- Carries five precursor baths along the left outer wall of a cabinet.
- Datum: x = 0 on the wall, negative outward; y back from the cabinet's front; z up from the bench.
- Baths: upright steel cylinders, 76.1 mm across, axes at x = −80 and y = 100, 220, 340, 460, 580. Each weighs up to 5 kg filled.
- A bath slides in from the left, is lifted 15 mm into its gas nuts, and is then strapped.
- Straps: two M4 × 16 screws per bath, 49 mm either side of its axis, at z = 286. The straps' ears need a face at x = −88.
- Wall: six M6 screws from inside at z = 282.5, y = 40, 160, 280, 400, 500 and 640. They stand 17 mm out of the wall.
- Baths run at −10 to 40 °C.
- The bubblers in them hold trimethylgallium, trimethylindium and trimethylaluminium, which catch fire by themselves in air.
- Ten shelves a year.

The baths must go in sideways, slide upward and then stay put, so each gets a slot that is open to the left. I mill the shelf from 25 mm aluminium 6061-T6 and deburr it.

Acrylic would insulate cold baths from the wall, but it burns, and softens at about 100 °C, so a small fire at a leaking gas nut could drop the baths and tear their lines. Aluminium doesn't burn, and at 200 °C it still has a third of its strength. That gives up the insulation: the wall may sweat behind cold baths, and a warm bath heats a cold neighbour.

- **Slots, 76.8 mm wide:** 0.35 mm each side lets a bath slide up. The round end lies against the bath's back, and the strap pulls it in there.
- **Thickness, 25 mm:** five baths weigh 25 × 9.81 = 245 N, 80 mm from the wall, and the shelf 2.8 × 9.81 = 27 N, 36 mm from it. The shelf tips about its lower edge, 12.5 mm below the screws, so they pull with (245 × 80 + 27 × 36) / 12.5 = 1.6 kN, or 270 N each.
- **M6 threads:** 17 mm of engagement spreads that to 270 / (π × 6 × 17) = 0.8 MPa. The holes are 22 mm deep.
- **Webs:** 43 mm remains between slots, room for two strap screws side by side.

The strap threads are 19 mm deep, so an M4 × 16 screw can't bottom.

CAD program (build123d, mm):

```python
"""Shelf, milled from aluminium 6061-T6: it must outlast a small fire."""

from build123d import *

CUT = Mode.SUBTRACT
BUBBLERS, BUBBLER_X, BUBBLER_Y0, BUBBLER_PITCH = 5, -80, 100, 120
BUBBLER_Y = [BUBBLER_Y0 + k * BUBBLER_PITCH for k in range(BUBBLERS)]
JACKET_D = 76.1
SHELF_X, SHELF_Y, SHELF_Z, SHELF_T, SHELF_SLOT = -88, (20, 660), 270, 25, JACKET_D + 0.7
SHELF_SCREWS = [(y, SHELF_Z + SHELF_T / 2) for y in (40, 160, 280, 400, 500, 640)]
STRAP_Z = 286
STRAP_EAR = 49


def prism(outline, start, end, mode=Mode.ADD, plane=Plane.XY, radius=0):
    """Extrudes an outline between two heights over a plane."""
    with BuildSketch(plane.offset(start)) as section:
        with BuildLine():
            Polyline(outline, close=True)
        make_face()
        if radius:
            fillet(section.vertices(), radius)
    extrude(section.sketch, end - start, dir=plane.z_dir, mode=mode)


def block(x0, x1, y0, y1, z0, z1, mode=Mode.ADD, radius=0, plane=Plane.XY):
    prism([(x0, y0), (x1, y0), (x1, y1), (x0, y1)], z0, z1, mode, plane, radius)


def rod(d, start, end, points=((0, 0),), plane=Plane.XY, mode=Mode.ADD):
    with BuildSketch(plane.offset(start)) as section:
        with Locations(*points):
            Circle(d / 2)
    extrude(section.sketch, end - start, mode=mode)


def drill(d, start, end, points=((0, 0),), plane=Plane.XY):
    rod(d, start, end, points, plane, CUT)


def slots(length, width, start, end, points, plane=Plane.XY, angle=0):
    with BuildSketch(plane.offset(start)) as section:
        with Locations(*points):
            SlotOverall(length, width, rotation=angle)
    extrude(section.sketch, end - start, mode=CUT)


ALONG_X = Plane.YZ

top = SHELF_Z + SHELF_T
with BuildPart() as piece:
    block(SHELF_X, 0, *SHELF_Y, SHELF_Z, top, radius=2)
    slots(JACKET_D + 40, SHELF_SLOT, SHELF_Z, top, [(BUBBLER_X - 20, y) for y in BUBBLER_Y])
    drill(6, -22, 0, SHELF_SCREWS, ALONG_X)
    drill(4, SHELF_X, SHELF_X + 19, [(y + s * STRAP_EAR, STRAP_Z) for y in BUBBLER_Y for s in (-1, 1)], ALONG_X)

result = piece.part
```
